The shell of a robotic mower is open at the tail, where a carrying handle comes through. This part closes the opening round the handle.

Coordinates in mm: x forward from the rear axle, y sideways, z up from the ground.

- Shell: 3 mm thick. Its outside runs through x −150 at the middle, −148 at y 68, −141 at y 124 and −127 at y 163, and leans out by 1 degree downward.
- Its lower edge is at z 159 out to y 82, then falls through z 137 at y 100 and z 135 at y 141 to z 92 at y 169.
- Four screw bosses point down: x −135, y ±40, z 176; and x −128, y ±110, z 172. They take 3.5 mm tapping screws.
- The handle is fixed to the chassis, 132 mm wide and up to z 127. Only its grip passes out through the opening, at z 81 to 101; the two feet that rise to z 127 stay ahead of x −133. The shell sways about 6 mm round it.
- The rear wheels are on the chassis too. Their tyres reach back to x −108, from y 142 to 178 on each side.
- Cover down to about z 100.
- Sun, rain and knocks; no paint. 20,000 a year.

The trim hangs from the shell and sways with it, so only the handle and the rear wheels need room. Its notch is 138 mm wide at z 131 and widens to 170 mm at z 100. That leaves about 6 mm beside the top of the handle, no more than the sway, but the handle's feet stand about 10 mm ahead of the trim and so stay clear of it. The grip, which does pass through, has 18 mm on each side and 30 mm above. The trim's outer ends lie about 10 mm behind the tyres, which leaves 4 mm when the shell sways forward.

Coloured ASA withstands sun without paint. The wall is 2.5 mm thick and follows the shell's inner face at 0.3 mm. In the middle it reaches z 164, so the joint overlaps by 5 mm, and it ends below at z 98.

A border 6 mm wide and 1 mm high runs round the notch. Five upright ribs stand above it, and one level rib on each side.

The mould opens fore and aft. A round hole in a level screw lug would need a slide, so each lug is a fork with a 3.9 mm slot, open to the front. The screws go in from below.

The model, in FreeCAD:

```python
"""Rear trim."""

import FreeCAD as App
import Part
from FreeCAD import Vector
from math import radians, tan


def both(places):
    """Each place, and its twin on the right side."""
    return [(x, side * y, *rest) for x, y, *rest in places for side in (1, -1)]


WALL = 3  # large mouldings
THIN = 2.5  # small mouldings
DRAFT = 1
SHELL_FOOT_Z, SHELL_HEAD_Z = 20, 300  # the lofts begin and end here
ARCH_LIP = [(-150, 0, 184), (-148, 68, 183), (-141, 124, 178), (-127, 163, 169), (-108, 187, 160), (-89, 186.5, 195), (-52, 186.1, 223), (-4, 186, 233),
            (47, 186.1, 223), (87, 186.7, 196), (108, 187.2, 168), (112, 0, 168)]
ARCH_ROOT = [(-90, 0, 221), (-90, 48, 221), (-88, 82, 220), (-83, 102, 219), (-74, 113, 219), (-60, 118, 225), (-36, 120, 230), (-4, 120, 232),
             (56, 118, 226), (112, 114, 211), (140, 110, 190), (144, 0, 190)]
ARCH_CORNERS, ARCH_BLEND = (4, 10), [16, 16, 15, 11, 4, 3, 3, 3, 3, 3, 3, 3]
TAIL_EDGE = [(0, 159), (82, 159), (100, 137), (141, 135), (169, 92), (200, 91)]  # (y, z)
TRIM_SCREWS = both([(-135, 40, 176), (-128, 110, 172)])
TRIM_NOTCH = [(0, 131), (69, 131), (85, 100)]  # (y, z), round the handle
TRIM_HEM_Z, TRIM_BORDER = 98, (6, 1)  # a raised border round the notch: width, height
CLEAR = 3.9


def slope(angle):
    return tan(radians(angle))


def curve(points):
    spline = Part.BSplineCurve()
    spline.interpolate(Points=points, Parameters=[float(k) for k in range(len(points))])
    return spline.toShape()


def ring(half):
    return [Vector(*p) for p in half] + [Vector(p[0], -p[1], p[2]) for p in half[-2:0:-1]]


def outline(points, corners):
    """A closed wire through a ring, smooth between its corners."""
    n = len(points)
    stops = sorted({*corners, *(n - k for k in corners)})
    return Part.Wire([curve([points[k % n] for k in range(a, b + 1)]) for a, b in zip(stops, stops[1:] + [stops[0] + n])])


def inset(half, by):
    """The outline drawn in by so much in plan."""
    points = ring(half)
    ways = [(points[(k + 1) % len(points)] - p).normalize() + (p - points[k - 1]).normalize() for k, p in enumerate(points[:len(half)])]
    return [tuple(p + Vector(w.y, -w.x, 0).normalize() * by) for p, w in zip(points, ways)]


def level(half, z):
    """The outline carried to height z, with draft."""
    return [(*inset(half, (z - p[2]) * slope(DRAFT))[k][:2], z) for k, p in enumerate(half)]


def hull(halves, corners, wall, blend):
    """A body through outlines from the bottom up; with wall, the room inside it. blend: which outline is rounded over, and how far from each of its points."""
    rings = [ring(h) for h in (level(halves[0], SHELL_FOOT_Z), *halves, level(halves[-1], SHELL_HEAD_Z))]
    n, net = len(rings[0]), []
    for i, points in enumerate(rings):
        moved = []
        for k, p in enumerate(points):
            runs = [(p - points[k - 1]).normalize(), (points[(k + 1) % n] - p).normalize()]
            if k not in corners and n - k not in corners:
                runs = [runs[0] + runs[1]]
            rises = [rings[j + 1][k] - rings[j][k] for j in (i - 1, i) if 0 <= j < len(rings) - 1]
            inward, step = [run.cross(rise).normalize() for run in runs for rise in rises], Vector()
            for normal in inward * 12:
                step = step + normal * ((wall - normal.dot(step)) * 0.5)
            moved.append(p + (Vector(step.x, step.y, -abs(wall) / 2) if i in (0, len(rings) - 1) else step))
        net.append(moved)
    i, reach = blend[0] + 1, blend[1] + blend[1][-2:0:-1]
    below, above = ([p + (q - p).normalize() * r for p, q, r in zip(net[i], other, reach)] for other in (net[i - 1], net[i + 1]))
    middle = [(a + b + p * 2) * 0.25 for a, b, p in zip(below, above, net[i])]
    wires = [outline(points, corners) for points in (*net[:i], below, middle, above, *net[i + 1:])]
    skins = [Part.makeLoft(wires[:i + 1], False, True),
             Part.makeLoft(wires[i:i + 3], False, False, False, 8),
             Part.makeLoft(wires[i + 2:], False, True)]
    skin = Part.makeCompound([Part.Face(wires[0]), *(face for s in skins for face in s.Faces), Part.Face(wires[-1])])
    skin.sewShape()
    return Part.makeSolid(skin)


def rear_view(half, x0, x1):
    """A prism along the mower on a symmetric polygon (y, z)."""
    points = [Vector(x0, y, z) for y, z in half if y] + [Vector(x0, -y, z) for y, z in half[::-1] if y]
    return Part.Face(Part.makePolygon(points + points[:1])).extrude(Vector(x1 - x0, 0, 0))


def block(x, y, z):
    return Part.makeBox(abs(x[1] - x[0]), abs(y[1] - y[0]), abs(z[1] - z[0]), Vector(min(x), min(y), min(z)))


def pad(x, y, z, draft, grow):
    """A block along the mower that narrows from x[0] toward x[1]."""
    def rim(at, out):
        y0, y1, z0, z1 = min(y) - out, max(y) + out, min(z) - out, max(z) + out
        return Part.makePolygon([Vector(at, y0, z0), Vector(at, y1, z0), Vector(at, y1, z1), Vector(at, y0, z1), Vector(at, y0, z0)])
    return Part.makeLoft([rim(x[0], grow), rim(x[1], grow - abs(x[1] - x[0]) * slope(draft))], True, True)


def slot(x, y, z, r):
    """A block with its upright edges rounded."""
    body = block(x, y, z)
    return body.makeFillet(r, [e for e in body.Edges if e.BoundBox.ZLength > 1])


def tail(wall):
    return hull([ARCH_LIP, ARCH_ROOT], ARCH_CORNERS, wall, (0, ARCH_BLEND))


top, x = min(z for *_, z in TRIM_SCREWS) - 8, (-170, -100)
field = [(0, TRIM_HEM_Z), (169, TRIM_HEM_Z), (150, top - 14), (120, top), (0, top)]
posts = [block(x, (sy - 7, sy + 7), (top - 1, seat - 0.6)) for _, sy, seat in TRIM_SCREWS]
trim = tail(WALL + 0.3).common(rear_view(field, *x).multiFuse(posts).removeSplitter())

rib_room = tail(1.5)
ribs = [block(x, (y - 0.8, y + 0.8), (TRIM_NOTCH[0][1] + 1, TAIL_EDGE[0][1] - 1)) for y in (-60, -30, 0, 30, 60)]
ribs += [block(x, (side * 88, side * 152), (114, 116)) for side in (1, -1)]
trim = trim.multiFuse([rib_room.common(rib) for rib in ribs])

wide, high = TRIM_BORDER
(_, crown), (shoulder, _), (foot, low) = TRIM_NOTCH


def border(w):
    return rear_view([(0, crown + w), (shoulder + w / 2, crown + w), (foot + w, low + w / 2), (foot + w, low)], *x)


trim = trim.fuse(tail(WALL + 0.3 - high).common(border(wide)))
trim = trim.cut(tail(WALL + 0.3 + THIN))
trim = trim.cut(tail(WALL + 0.3 + THIN - high).common(border(wide - 2)))

lug_room = tail(WALL + 0.8)
for sx, sy, seat in TRIM_SCREWS:  # forked lugs under the top shell's bosses
    lug = pad((sx - 20, sx + 6), (sy - 6, sy + 6), (seat - THIN, seat), 0.7, 17 * slope(0.7))
    trim = trim.fuse(lug_room.common(lug))
for sx, sy, seat in TRIM_SCREWS:
    trim = trim.cut(slot((sx - CLEAR / 2, sx + 12), (sy - CLEAR / 2, sy + CLEAR / 2), (seat - 4, seat + 1), 1.9))
trim = trim.cut(rear_view([*TRIM_NOTCH, (TRIM_NOTCH[-1][0] + 3, TRIM_HEM_Z - 4)], *x))

result = trim.removeSplitter()
Part.show(result)
```
